Please design the sealing ring for a floating-ball valve on a gas main. Each valve has two, one on each side of the ball, so we need 6,000 a year.

Measured along the flow from the ball's centre:
- The ball is a polished steel sphere, 29.5 mm in diameter, with a 16 mm bore. It turns 90 degrees against the rings.
- Each ring lies in a pocket 24 mm in diameter and 3 mm deep. With the valve screwed together, the pocket's floor is 13.4 mm from the centre.
- One pocket's floor has a hole of 16 mm, the other's a hole of 18.6 mm. The same ring must suit both.

A 15 mm probe passes through on the axis when the valve is open. When it is shut, gas presses the ball onto one ring, at 16 bar in service and 24 bar on test. The gas is air, nitrogen, argon or CO2 from -40 to 200 °C. The ring must also seal at low pressure.

Low pressure won't push the ball hard enough to seal, so the ring has to be squeezed from the start. Its back would stand 13.54 mm from the ball's centre if left free, and the pocket allows 13.4 mm. Screwing the valve together therefore squeezes each ring by 0.14 mm.

The material is PTFE with glass filling: it slides on the ball, and the filling limits its creep at 200 °C. It is turned.

The face is a hollow of the ball's own radius, 14.75 mm, touching from the 16 mm bore out to 22 mm. On test the ball pushes with up to 2.4 x 382 = 0.9 kN. Over the band's 181 mm², seen along the flow, that is 5 MPa.

The ring is 3.74 mm thick, so it stands about 0.7 mm out of its pocket. The hollow stops short of both corners. A flat rim nearly 1 mm wide is left outside it and a wall 1.15 mm high at the bore, so there is no feather edge to tear.

The part in build123d (millimetres):

```python
"""Ball seat."""

from build123d import *

BORE = 16
BALL_D = 29.5
SEAT_D = 24
SEAT_FACE = 9.8
SEAT_BACK = 13.5
NIP = 0.04
UP = (Align.CENTER, Align.CENTER, Align.MIN)
CUT = Mode.SUBTRACT


def make_ring(d, bore, length):
    with BuildPart() as ring:
        Cylinder(d / 2, length, align=UP)
        Hole(bore / 2)
    return ring.part


with BuildPart() as seat:
    with Locations((0, 0, SEAT_FACE)):
        add(make_ring(SEAT_D, BORE, SEAT_BACK - SEAT_FACE + NIP))
    Sphere(BALL_D / 2, mode=CUT)

result = seat.part
```
